Background: in a 200 V motor's stator, two coils of different phases share each slot. One insulating piece per slot must part them from each other and from the tooth shoes below. It is pushed in endwise once the coils are in place, then varnished.

Sizes are from the motor's axis, in the frame of a tooth. Teeth stand 30° apart.
- Shoe: its back lies at 50.2 mm and is 8.8 mm wide each side of the tooth's middle. From there it slopes to the slot's floor, at 48.7 mm radius and 13° from the tooth's middle.
- Coil: from 53.2 to 69.6 mm, its outer side 13.3 mm from the tooth's middle. Its former reaches 8.6 mm from that middle.
- Yoke: its corner lies at 72 mm, on the slot's middle.
- Stack length 100 mm; the ends must be covered too.
- 120 °C. 48,000 a year.

The piece has one section from end to end and needs stiffness to be pushed through a 100 mm slot. A phenolic laminate profile, sawn to length, gives both without a mould.

The section is a T. Its head fills the space between shoes and coils, with 0.04 mm of play at the iron. That puts just under 3 mm of laminate between copper and shoe. The head's underside follows the shoes' slopes, which locate the wedge in the slot.

The web stands on the slot's middle, 1.2 mm thick. At the coils' inner edge, where the slot is tightest, it leaves about 0.3 mm to the copper on each side. It ends 0.4 mm short of the yoke's corner, so it parts the two phases over their whole height.

A length of 106 mm lets the wedge stand 3 mm out of the stack at each end.

CAD program (CadQuery, mm):

```python
"""Slot wedge."""

import math
import cadquery as cq

SLOTS = 12
STACK_L = 100
STATOR_BORE = 96
YOKE_R = 70.7
SHOE_R, SHOE_HALF, BRIDGE_T, BRIDGE_ARC = 50.2, 8.8, 0.7, 4  # the thin bridges between the shoes saturate, and act as slot openings of 3.4
CREEPAGE = 3  # the least way from copper to iron, over plastic or through air
COIL_R = SHOE_R + CREEPAGE
WEDGE_PLAY, WEDGE_WEB, WEDGE_OVERHANG = 0.04, 1.2, 3  # the web parts the two phases in a slot


def polar(r, angle):
    return r * math.cos(math.radians(angle)), r * math.sin(math.radians(angle))


def spun(point, angle):
    c, s = polar(1, angle)
    return point[0] * c - point[1] * s, point[0] * s + point[1] * c


def slope(length, angle):
    return length * math.tan(math.radians(angle))


HALF_SLOT = 180 / SLOTS


def across_slot(half):
    """A shape in a slot, from its half beside one tooth; the slot's middle lies along x."""
    side = [spun(p, -HALF_SLOT) for p in half]
    return side + [(x, -y) for x, y in reversed(side) if abs(y) > 1e-6]


BRIDGE_R = STATOR_BORE / 2 + BRIDGE_T
SHOE_TIP = polar(BRIDGE_R, HALF_SLOT - BRIDGE_ARC / 2)


def beside_web(x):
    """The point on the flank of a wedge's web that lies at x along the tooth."""
    return x, slope(x, HALF_SLOT) - WEDGE_WEB / 2 / math.cos(math.radians(HALF_SLOT))


WEDGE_OUTLINE = across_slot([(SHOE_TIP[0] + WEDGE_PLAY, SHOE_TIP[1] + WEDGE_PLAY), (SHOE_R + WEDGE_PLAY, SHOE_HALF + WEDGE_PLAY), (COIL_R, SHOE_HALF + WEDGE_PLAY), beside_web(COIL_R), beside_web(YOKE_R - 1.4)])
WEDGE_L = STACK_L + 2 * WEDGE_OVERHANG

result = cq.Workplane("XY").polyline(WEDGE_OUTLINE).close().extrude(WEDGE_L)
```
